Needed: a holder that fixes an actuator to the end of a small slide, 900 a year. Datum: the slide's end face x 0, x outwards; slide underside z 0; mm.
- Actuator: plain 6.35 barrel, axis along x at y 0, z 7.4. Grip at least 7 mm of it, releasable with a hex key. It pushes back with 24 N in use and 100 N when wound into a stop.
- The slide's end has two M2 threads at y ±3.2, z 2.1, usable 5 deep, in a face that reaches z 4.15.
- The carriage overhangs as it travels, with its underside at z 4.35. The holder must stop its end face at x 6.35.
- A bench may lie at z 0, and a lock on the next slide passes over at z 13.
- Barrels get changed often; surfaces are wiped with alcohol.

The carriage has to run over the holder's root and then stop, which gives an L shape. A foot 3.85 high passes 0.5 mm under the carriage, and a full-height head begins at x 6.35 as the stop. The head ends at x 14, so behind a 0.2 mm lead-in it grips 7.45 mm of barrel. At 12.7 high it stays below the passing lock.

I mill it from 303, which stands repeated clamping better than aluminium threads would, and passivate it. The bore is reamed last, in the set-up that cuts the seating face, so the barrel stands square to the slide.

Two long M2 screws run through head and foot, their heads in corner reliefs 3 mm deep. At 100 N each carries 100 × 7.4 / 2.1 / 2 = 176 N, or 85 MPa. A #6-32 set screw from below clamps the barrel. There the metal is thickest, 4.2 mm, but with a bench underneath the holder must come off to reach it.

CAD program (build123d, mm):

```python
"""Mount."""

from collections import namedtuple
from build123d import *

Thread = namedtuple("Thread", "name d pitch drill clear sink")
M2 = Thread("M2", 2, 0.4, 1.6, 2.4, 2.2)
UNC6 = Thread("6-32 UNC", 3.51, 0.794, 2.75, 3.8, 4.7)


def grid(xs, ys):
    return [(x, y) for x in xs for y in ys]


def both(v):
    return (-v, v)


HEIGHT = 12.7
STROKE = 12.7
REACH = STROKE / 2
MOUNT_W, MOUNT_L, MOUNT_FOOT, MOUNT_CHAMFER = 11.1, 14, 3.85, 3.2
BORE_D, BORE_Z = 6.35, 7.4  # H7 for the 1/4 in barrel of a fine screw, micrometer or motor actuator, sold apart
LEAD_IN = 0.2  # at the bore's outer end
MOUNT_SCREW_Y, MOUNT_SCREW_Z = 3.2, 2.1
MOUNT_THREAD = M2._replace(clear=2.2)
MOUNT_SCREWS = grid(both(MOUNT_SCREW_Y), [MOUNT_SCREW_Z])
NOOK_R, NOOK_DEPTH, CLAMP_X = 2.1, 3, 8.8


def facing(axis, at, points):
    """Planes at the given points of the outer face that lies at x or y = at."""
    way = 1 if at > 0 else -1
    return [Plane((at, u, z), z_dir=(way, 0, 0)) if axis == "x" else Plane((u, at, z), z_dir=(0, way, 0)) for u, z in points]


def level(z, way, points):
    """Planes at the given points of a level face that looks up (1) or down (-1)."""
    return [Plane((x, y, z), z_dir=(0, 0, way)) for x, y in points]


def drilled(planes, d, depth):
    with Locations(*planes):
        Cylinder(d / 2, depth, align=(Align.CENTER, Align.CENTER, Align.MAX), mode=Mode.SUBTRACT)


def countersunk(planes, d):
    with Locations(*planes):
        Cone(0, d / 2, d / 2, align=(Align.CENTER, Align.CENTER, Align.MAX), mode=Mode.SUBTRACT)


def tapped(planes, thread, depth, drill_depth=None):
    drilled(planes, thread.d, depth)
    if drill_depth:
        drilled(planes, thread.drill, drill_depth)
    countersunk(planes, thread.sink)


with BuildPart() as mount:
    with BuildSketch(Plane.YZ.offset(REACH)) as head:
        Rectangle(MOUNT_W, HEIGHT, align=(Align.CENTER, Align.MIN))
        chamfer(head.vertices().group_by(Axis.Y)[-1], MOUNT_CHAMFER)
    extrude(amount=MOUNT_L - REACH)
    Box(REACH, MOUNT_W, MOUNT_FOOT, align=(Align.MIN, Align.CENTER, Align.MIN))
    # Corner reliefs for the screw heads
    with BuildSketch(Plane.YZ.offset(MOUNT_L)):
        with Locations(grid(both(MOUNT_W / 2), [0])):
            RectangleRounded(MOUNT_W - 2 * (MOUNT_SCREW_Y - NOOK_R), 2 * (MOUNT_SCREW_Z + NOOK_R), NOOK_R)
    extrude(amount=-NOOK_DEPTH, mode=Mode.SUBTRACT)
    drilled(facing("x", MOUNT_L, [(0, BORE_Z)]), BORE_D, MOUNT_L)
    countersunk(facing("x", MOUNT_L, [(0, BORE_Z)]), BORE_D + 2 * LEAD_IN)
    drilled(facing("x", MOUNT_L, MOUNT_SCREWS), MOUNT_THREAD.clear, MOUNT_L)
    tapped(level(0, -1, [(CLAMP_X, 0)]), UNC6, BORE_Z)

result = mount.part
```
